Design the driving half of a small coupling that takes 0.1 N m at up to 600 rpm from a stepper's shaft. The shaft measures 4.99 mm, ends 5.8 mm from the motor's face, and has a flat 2 mm from its centre that starts at 2.5. A fixed pilot boss fills the first 2 mm. The hub drives an acetal ring lying between 2.8 and 5.8 mm, bored 8.6, with two opposite notches 3.56 wide whose ends are 6.95 from the axis. The ring must slide 0.2 mm each way along the notches, without play in the angle; all flanks can be held to ±0.01. It mustn't rub on the boss. A wall stands at 6 mm. Make 300 a year.

No play is allowed, so the two wings are 3.6 mm wide, 0.04 over the notches. With both flanks of wing and notch at their worst, the fit comes to zero and not to a gap. They measure 12.8 across, which leaves 0.55 at each tip for the ring to slide.

There are only 4 mm between boss and wall. The hub is 3.5 long and ends flush with the shaft. A 0.5 mm flange under the wings keeps the ring off the boss, with 0.3 to spare. The bore of 4.98 is a light press, and an M2 set screw on the flat secures it. Its thread runs lengthwise through one wing, with 0.8 mm of metal on either side.

Each wing pushes with 0.1 / (2 × 0.005) = 10 N, or 1.5 MPa on the acetal. I mill wings and bore from 303 stainless in one set-up, so that they share a centre; 0.8 mm radii suit the cutter at the roots.

CAD program (CadQuery, mm):

```python
"""Coupling hub. Pressed on flush with the shaft's end, with a set screw on the flat. Its flange keeps the slider off the motor.

z = 0 is the flange's rear face, 2.3 from the motor's face, and z runs toward the shaft's end.
"""

import cadquery as cq

BREAK = 0.3  # edge break and least lead-in
PILOT_L = 2
SHAFT_D = 5
SHAFT_L = 5.8
HUB_AT, HUB_D, HUB_CORE, HUB_BORE, WING_W, SLIDER_T = PILOT_L + 0.3, 12.8, 7.4, SHAFT_D - 0.02, 3.6, 3
SLIDER_AT = SHAFT_L - SLIDER_T
HUB_L, HUB_SCREW_AT = SHAFT_L - HUB_AT, SLIDER_AT + SLIDER_T / 2
ROOT_R = 0.8


def is_wing_root(edge):
    center = edge.Center()
    return abs(center.y) > 1 and abs(center.x) < HUB_CORE / 2


flange = cq.Workplane("XY").circle(HUB_D / 2).extrude(HUB_L - SLIDER_T)
core = cq.Workplane("XY").circle(HUB_CORE / 2).extrude(HUB_L)
wings = (
    cq.Workplane("XY")
    .rect(HUB_D + 1, WING_W)
    .extrude(HUB_L)
    .intersect(cq.Workplane("XY").circle(HUB_D / 2).extrude(HUB_L))
)
screw = cq.Workplane("YZ", origin=(0, 0, HUB_SCREW_AT - HUB_AT)).circle(2 / 2).extrude(-HUB_D)  # M2

result = (
    wings.union(core)
    .edges("|Z")
    .filter(is_wing_root)
    .fillet(ROOT_R)
    .union(flange)
    .cut(cq.Workplane("XY").circle(HUB_BORE / 2).extrude(HUB_L))
    .faces("<Z")
    .edges(cq.selectors.RadiusNthSelector(0))
    .chamfer(BREAK)
    .cut(screw)
)
```
